- Keeps a pressure block from dropping off its ball bearing while a capping head is between bottles.
- The block has an internal M30 × 1 thread above an inner shoulder, 27 to 29 mm across. Take that shoulder as height 0; the thread starts at 1.0 mm and the block's top is at 6.2 mm.
- The bearing's outer ring is 27 mm across and ends 0.3 mm below the shoulder. Its inner ring is 22.3 mm across and turns at up to 1,200 rpm relative to the block; its shields are sunk 0.3 mm.
- A 19 mm stem passes through and turns with the inner ring.
- Load: the hanging block, under 2 N. The pressing load bypasses this part.
- Must not stand above the block. Washed daily.
- 300 needed yearly.

With under 2 N to hold, strength decides nothing. What matters is that the nut tightens on the block's shoulder and never clamps the bearing or rubs its turning ring.

It is turned from 303 bar, 6.2 mm high, so it ends flush with the block. A plain nose, 28.5 mm across and 2 mm long, passes the unthreaded first millimetre and seats on the shoulder. That leaves the 0.3 mm gap over the outer ring. When the block hangs, the nut's face rests on that ring only, because a 25 mm recess, 1 mm deep, clears everything further in.

Above the recess the bore narrows to 19.6 mm. The 0.3 mm gap round the stem keeps most splashed water off the bearing. Flats or a hexagon would have to stand proud of the block, so the nut is driven by two 2.5 mm pin holes, 24 mm apart and 3 mm deep.

The part in CadQuery (millimetres):

```python
"""Bearing nut. Seats on the block's shoulder, just clear of the radial bearing, on which the block hangs between bottles."""

import cadquery as cq

EDGE = 0.5
BLOCK_Z = 13
BLOCK_H = 24
BLOCK_FLOOR = 3
BLOCK_FLOAT = 0.3
THRUST_BEARING = dict(bore=12, wide_bore=13, outer=26, height=9)  # 51101, stainless, in food-grade grease
BEARING_W = 4
RING_THREAD = 30
RING_PITCH = 1
RING_BORE = 19.6
RING_RECESS = 25
RING_NOSE = 2
RING_PIN_D, RING_PIN_R, RING_PIN_DEPTH = 2.5, 12, 3
STEM_COLLAR_L = 1.5
STEM_COLLAR_Z = BLOCK_Z + BLOCK_FLOOR + THRUST_BEARING["height"]
BEARING_Z = STEM_COLLAR_Z + STEM_COLLAR_L
RING_Z = BEARING_Z + BEARING_W + BLOCK_FLOAT
RING_H = BLOCK_Z + BLOCK_H - RING_Z


nose = RING_THREAD - RING_PITCH - EDGE
nut = (
    cq.Workplane("XY", origin=(0, 0, RING_NOSE))
    .circle(RING_THREAD / 2)
    .extrude(RING_H - RING_NOSE)
    .faces("|Z")
    .edges()
    .chamfer(EDGE)
    .union(cq.Workplane("XY").circle(nose / 2).extrude(RING_NOSE))
    .cut(cq.Workplane("XY").circle(RING_BORE / 2).extrude(RING_H))
    .cut(cq.Workplane("XY").circle(RING_RECESS / 2).extrude(2 * EDGE))
)
nut = (
    nut.faces(">Z")
    .workplane(origin=(0, 0, RING_H))
    .polarArray(RING_PIN_R, 0, 360, 2)
    .hole(RING_PIN_D, RING_PIN_DEPTH)
)

result = nut
```
